- Presses a smoked camera dome down on its soft O-ring, evenly all round, and keeps stray light out of the lens.
- Datum: the dome's axis and the top of its flange.
- Dome: 84 mm diameter; flange 108 mm across.
- Eight 2.9 mm tapping screws on a 102 mm circle, the first 22.5° from the robot's right; heads 5.5 mm across.
- A white rim surrounds the flange, from 55 to 57.5 mm radius, and rises to 9 mm.
- The lens sits 35 mm from the axis, 15 mm up, and mostly looks straight ahead. Lit by the headlamps, that rim must not show in its picture there.
- Outdoors, wet, hosed down.
- 30 a year.

A plain clamping ring could be cut from sheet, but the glare calls for a wall on it as well. At 30 a year, printing in nylon powder makes both in one piece without a mould, and PA12 takes black dye.

The ring is 2.5 mm thick and as wide as the flange. Its 84.6 mm bore clears the dome by 0.3 mm all round, with a small chamfer below for the corner where dome meets flange. Eight screws, 39 mm apart, spread the pressure.

Ahead of the dome a wall 2 mm thick rises to 12 mm, over 76°. From the middle of the lens, the line over its top passes the rim's outer edge at 9.6 mm, so the 9 mm rim stays hidden. The wall's outside is at 47.5 mm radius, 0.75 mm inside the screw heads, so a driver still reaches them.

To the sides and rear there is no wall, so the rim can show when the camera looks that way.

The part in CadQuery (millimetres):

```python
"""Bezel."""

import math
import cadquery as cq

LEAD_IN = 0.5
DOME_R = 42
DOME_T = 2
DOME_FLANGE_R = 54
LEDGE_TOP = 92
BEZEL_T = 2.5
BEZEL_PCD = 102
BEZEL_COUNT = 8
SHIELD_R, SHIELD_T, SHIELD_TOP, SHIELD_ANGLE = 47.5, 2, 106, 76  # ahead of the dome the black bezel stands up inside its screws and hides the white rim from the lens
BEZEL_Z = LEDGE_TOP + DOME_T


def polar(r, degrees):
    return r * math.cos(math.radians(degrees)), r * math.sin(math.radians(degrees))


BEZEL_SCREWS = [polar(BEZEL_PCD / 2, 360 * (k + 0.5) / BEZEL_COUNT) for k in range(BEZEL_COUNT)]


def sector(inner, outer, middle, angle):
    """A part of a ring, this many degrees wide about that direction."""
    start, end = middle - angle / 2, middle + angle / 2
    return (
        cq.Workplane("XY")
        .moveTo(*polar(outer, start))
        .threePointArc(polar(outer, middle), polar(outer, end))
        .lineTo(*polar(inner, end))
        .threePointArc(polar(inner, middle), polar(inner, start))
        .close()
    )


def dome_ring(bore, thickness):
    """A ring as wide as the dome's flange, with its screw holes."""
    return (
        cq.Workplane("XY")
        .circle(DOME_FLANGE_R)
        .circle(bore / 2)
        .pushPoints(BEZEL_SCREWS)
        .circle(1.6)
        .extrude(thickness)
    )


bezel = (
    dome_ring(2 * DOME_R + 0.6, BEZEL_T)
    .faces("<Z")
    .edges(cq.selectors.RadiusNthSelector(1))
    .chamfer(LEAD_IN)
)
shield = sector(SHIELD_R - SHIELD_T, SHIELD_R, 90, SHIELD_ANGLE).extrude(SHIELD_TOP - BEZEL_Z)

result = bezel.union(shield)
```
